Design the rod that joins a hoist's handle to its hook. It alone carries the load, 1.96 kN and at most 6.25 kN, and a hand grip slides on it.

The datum is the underside of the handle's boss; depths count downward.

- Above: an M12 thread through 25 mm of aluminium. An M4 set screw points at the axis 20 mm up.
- Grip: two lined bushes, 16 bore, with flange faces at 29 and 115 deep when centred. The sleeve between them is 25 inside. The grip must stop after 6 mm each way.
- Two springs, 18.6 inside and 21.4 outside, each 41 long, press from those flanges toward the middle.
- Hook: M16 thread from 164 to 180.5 deep, with a 14.8 mm lock nut above it.

Nothing may unscrew in use. Please plan for 600 a year.

One bar does three jobs here: it carries the load, guides the grip and stops it. It is 42CrMo4, 205 mm long, each half turned against a centre.

The upper end is an M12 stud. The 16 mm shank ends in a shoulder that is drawn tight against the boss, so side pulls on the handle are taken by the shoulder and not by the thread alone. A relief of 9.4 mm lets the thread run up to it. This is the weakest section, 69 mm². The load alone puts 28 MPa in it when rated and 90 at the peak, and the tightening comes on top. Two nuts locked together on the M16 thread turn the core home with 25 N m: about 10.4 kN at a nut factor of 0.2, or 150 MPa. That keeps the shoulder shut at the peak, and even the full sum, 240 MPa, is a third of the 750 MPa at which quenched and tempered 42CrMo4 yields. A second groove, 5 mm wide, gives the set screw a seat at any angle without hurting the thread.

Journals of 16 mm run in the bushes. Between them the core is 17.6 mm: its ends stop the bushes after 6 mm, and it guides the springs from inside. A 23 mm collar, 4 mm wide, is the seat of both springs. The lower end has 34 mm of M16 thread for hook and lock nut.

CAD program (build123d, mm):

```python
"""Core. Its z runs up, with the underside of the handle's boss at z = 25: a depth in the brief is 25 - z."""

import math
from build123d import *

GRIP_TRAVEL = 6
TUBE_Z = (-102, 8)
TUBE_FLOOR = 11
CAP_PLUG = 11
CORE_D, CORE_END, CORE_TOP, CORE_STOP_D, CORE_COLLAR = 16, -155, 50, 17.6, (23, -49, -45)  # M16 for the hook
CORE_STUD = 12
CORE_SHOULDER = 25
CORE_ROOT = 9.4
CORE_RELIEF = 3
CORE_LOCK_Z = 45
CORE_LOCK_W = 5


def chamfered(profile):
    """A turned profile of (diameter, z); a third number chamfers that corner."""
    out = []
    for before, corner, after in zip([profile[-1], *profile], profile, [*profile[1:], profile[0]]):
        for other in (before, after) if len(corner) > 2 else ():
            part = corner[2] / math.hypot((other[0] - corner[0]) / 2, other[1] - corner[1])
            out.append((corner[0] + (other[0] - corner[0]) * part, corner[1] + (other[1] - corner[1]) * part))
        out += [corner] * (len(corner) == 2)
    return out


def half_section(profile):
    return Face(Wire.make_polygon([(d / 2, 0, z) for d, z in chamfered(profile)]))


TUBE_SHOULDER, CAP_UNDER = TUBE_Z[0] + TUBE_FLOOR, TUBE_Z[1] - CAP_PLUG
SPRING_SEATS = (TUBE_SHOULDER + 1, CAP_UNDER - 1)  # the bushes' flanges
CORE_STOPS = (SPRING_SEATS[0] + GRIP_TRAVEL, SPRING_SEATS[1] - GRIP_TRAVEL)  # the journals are f7, as the lined bushes can close to 15.99
CORE_GROOVES = [(CORE_SHOULDER, CORE_SHOULDER + CORE_RELIEF), (CORE_LOCK_Z - CORE_LOCK_W / 2, CORE_LOCK_Z + CORE_LOCK_W / 2)]
CORE_LOWER = [(0, CORE_END), (CORE_D, CORE_END, 1.5), (CORE_D, CORE_STOPS[0]), (CORE_STOP_D, CORE_STOPS[0]), (CORE_STOP_D, CORE_COLLAR[1]), (CORE_COLLAR[0], CORE_COLLAR[1]), (CORE_COLLAR[0], CORE_COLLAR[2])]
CORE_UPPER = [(0, CORE_TOP), (CORE_STUD, CORE_TOP, 1), (CORE_STUD, CORE_SHOULDER), (CORE_D, CORE_SHOULDER, 0.3), (CORE_D, CORE_STOPS[1]), (CORE_STOP_D, CORE_STOPS[1]), (CORE_STOP_D, CORE_COLLAR[2]),
              (CORE_COLLAR[0], CORE_COLLAR[2]), (CORE_COLLAR[0], CORE_COLLAR[1])]

with BuildPart() as core:
    revolve(half_section(CORE_LOWER + CORE_UPPER[-3::-1]), Axis.Z)
    for low, high in CORE_GROOVES:
        revolve(half_section([(CORE_ROOT, low), (CORE_STUD + 1, low), (CORE_STUD + 1, high), (CORE_ROOT, high)]), Axis.Z, mode=Mode.SUBTRACT)

result = core.part
```
